Two 3 mm plastic half covers meet in an upright seam at the left side of a robot's base, as seen from in front. Something behind the seam has to keep them flush and let the rear one come off.

- The front cover stays on the robot for good. The rear one is removed for battery changes.
- The covers' inner faces lie 251 mm from the robot's axis near the floor, then draw in over a rounded shoulder to 158 mm at 500 mm height. Their surface data is supplied.
- The rear cover has 4.5 mm holes 9 mm behind the seam, at 175 and 497 mm above the floor.
- The seam needs support from about 140 to 500 mm.
- A deck edge lies 238 mm from the axis, up to 167 mm above the floor.
- Knocks from feet and knees; no steady load.
- 60 a year.

The strip has to follow a surface that curves two ways, in small numbers. Printing it in PA12 takes the shape straight from the covers' data, and it needs no paint behind them.

It is 3 mm thick and laps 18 mm to each side of the seam, from 135 to 510 mm up. The front lap is bonded, with 0.15 mm left for adhesive. The rear lap stays free, so the rear cover slides over it and is held by screws.

Plastic threads would wear with each battery change, so two bosses take M4 brass inserts behind the cover's holes. Each boss is 11 mm across, which leaves 3 mm round the 5 mm hole, and 9.5 mm deep, which leaves 1.5 mm under it. The lower boss reaches in to about 241 mm from the axis and stands just above the deck's edge.

CAD program (CadQuery, mm):

```python
"""Left base strip."""

import math
import cadquery as cq

LOWER_ROWS = (  # base and column, in one flowing surface
    (95, 254, 254, 254, 2, 0, 0), (125, 254, 254, 254, 2, 0, 0), (155, 254, 254, 254, 2, 0, 0), (185, 254, 254, 254, 2, 0, 0), (210, 254, 254, 254, 2, 0, 0), (260, 250, 251, 250, 2, 26, 0),
    (304, 244, 246, 245, 2, 52, 0), (326, 237, 240, 240, 2, 60, 0), (338, 212, 214, 218, 2.1, 53, 4), (355, 182, 180, 185, 2.3, 39, 14), (390, 165, 141, 146, 2.8, 22, 14),
    (445, 161, 110, 117, 3.4, 6, 3), (520, 161, 104, 110, 3.6, 0, 0), (590, 161, 104, 110, 3.6, 0, 0), (660, 161, 104, 110, 3.6, 0, 0), (720, 161, 104, 110, 3.6, 0, 0), (780, 161, 104, 110, 3.6, 0, 0))
SWELL_HALF = 80  # the front swells within this half width, and eases back beside it
SHOULDER_LEVEL, SHOULDER_EASE = 0.5, 0.3  # the base's shoulder climbs from the front to this share of the dip above its rows
WALL = 3  # printed shells
GLUE = 0.15  # bond line
FAR = 400  # beyond every skin
INSERT_LENGTH = {3: 5, 4: 6}  # heat-set inserts, in holes 1 over the thread
COVER_WALL = 3
SEAM_LAP, SEAM_SCREW_Y, SEAM_BOSS = 18, 9, (11, 9.5)  # strips lap each side seam from within; bosses across and deep
BASE_STRIP_Z = (135, 510)
SEAM_SCREW_Z, SIDE_R = (175, 497), 600  # base, column; the radius of the flat sides at the seam


def polar(r, angle):
    return r * math.cos(math.radians(angle)), r * math.sin(math.radians(angle))


def smoothed(rows, step):
    """Sections at about even steps on the cubic spline that the rows control."""
    rows = [[2 * a - b for a, b in zip(rows[0], rows[1])], *rows, [2 * a - b for a, b in zip(rows[-1], rows[-2])]]
    sections = []
    for four in zip(rows, rows[1:], rows[2:], rows[3:]):
        count = max(3, round(math.dist(four[1], four[2]) / step))
        for t in (k / count for k in range(count)):
            weights = ((1 - t) ** 3, 3 * t**3 - 6 * t**2 + 4, -3 * t**3 + 3 * t**2 + 3 * t + 1, t**3)
            sections.append([sum(w * v for w, v in zip(weights, column)) / 6 for column in zip(*four)])
    return sections + [rows[-2]]


def oval(n, angles, crown=0.25):
    """Points round a unit section: fullness 2 is an ellipse, 6 nearly square; crown bows its sides, which gives a formed half its draft."""
    for c, s in (polar(1, angle) for angle in angles):
        r = 1
        for _ in range(8):
            r /= (abs(r * c) ** n + (1 - crown) * abs(r * s) ** n + crown * (r * s) ** 2) ** (1 / n)
        yield r * c, r * s


def lofted(rings, inset, tolerance):
    """A smooth solid through rings of points, each point sunk by inset square to the surface; the ends stay flat."""
    last, sunk = len(rings) - 1, []
    for i, ring in enumerate(rings):
        before, after = rings[max(i - 1, 0)], rings[min(i + 1, last)]
        round_ways = [(ring[(k + 1) % len(ring)] - p).normalized() + (p - ring[k - 1]).normalized() for k, p in enumerate(ring)]
        moves = [way.cross(b - a).normalized() * -inset for way, a, b in zip(round_ways, before, after)]
        if i in (0, last):
            axis = (ring[len(ring) // 4] - ring[0]).cross(ring[len(ring) // 2] - ring[0]).normalized()
            mean = sum(move.dot(axis) for move in moves) / len(moves)
            moves = [move + axis * (mean - move.dot(axis)) for move in moves]
        sunk.append([p + move for p, move in zip(ring, moves)])
    side = cq.Face.makeSplineApprox([ring + ring[:1] for ring in sunk], tol=tolerance, minDeg=3)
    ends = [cq.Face.makeFromWires(cq.Wire.assembleEdges([edge])) for edge in side.Edges() if edge.IsClosed()]
    return cq.Solid.makeSolid(cq.Shell.makeShell([side, *ends]))


def upright_rings(rows, step, angles):
    def climb(v):  # level behind the seam, so that the rear cover leaves its tool
        return SHOULDER_LEVEL - (1 + SHOULDER_LEVEL) * (math.hypot(min(v, 0), SHOULDER_EASE) - SHOULDER_EASE) / (math.hypot(1, SHOULDER_EASE) - SHOULDER_EASE)

    def bow(x, v):
        out = abs(x / SWELL_HALF) ** 3
        return (1 - out) * math.exp(-out / 2) * min(v, 0) ** 2

    def section(z, half, front, back, n, dip=0, swell=0):
        return [cq.Vector(half * u, (back if v > 0 else front) * v - swell * bow(half * u, v), z + dip * climb(v)) for u, v in oval(n, angles)]

    return [section(*row) for row in smoothed(rows, step)]


def skin(rows, inset=0):
    return cq.Workplane(obj=lofted(upright_rings(rows, 12, range(0, 360, 5)), inset, 0.04))


def seam_place(half, radius, z):
    """Just behind the left seam, looking out square to a skin of that half width and radius."""
    x = math.sqrt(radius**2 - SEAM_SCREW_Y**2)
    return cq.Plane(origin=(radius - half - x, SEAM_SCREW_Y, z), xDir=(0, 0, 1), normal=(-x, SEAM_SCREW_Y, 0))


BASE_HALF, COLUMN_HALF = LOWER_ROWS[0][1], LOWER_ROWS[-1][1]
SEAM_SKINS = ((BASE_HALF, BASE_HALF), (COLUMN_HALF, SIDE_R))
SEAM_PLACES = [seam_place(half, radius, z) for (half, radius), z in zip(SEAM_SKINS, SEAM_SCREW_Z)]  # from the base up
STRIP_SINK = COVER_WALL + GLUE


def seam_boss(place):
    return cq.Workplane(place).circle(SEAM_BOSS[0] / 2).extrude(-(STRIP_SINK + SEAM_BOSS[1]))


def seam_insert_hole(place):
    return cq.Workplane(place).circle(5 / 2).extrude(-(STRIP_SINK + INSERT_LENGTH[4] + 2))


def make_left_base_strip():
    """Bonded in the front cover; the rear cover slides over its free half and is screwed to it."""
    room = skin(LOWER_ROWS, STRIP_SINK + WALL)
    for place in SEAM_PLACES:
        room = room.cut(seam_boss(place))

    low, high = BASE_STRIP_Z
    band = (
        cq.Workplane("XY", origin=(-FAR / 2, 0, low))
        .rect(FAR, 2 * SEAM_LAP)
        .extrude(high - low)
    )
    strip = skin(LOWER_ROWS, STRIP_SINK).intersect(band).cut(room)
    for place in SEAM_PLACES:
        strip = strip.cut(seam_insert_hole(place))
    return strip


result = make_left_base_strip()
```
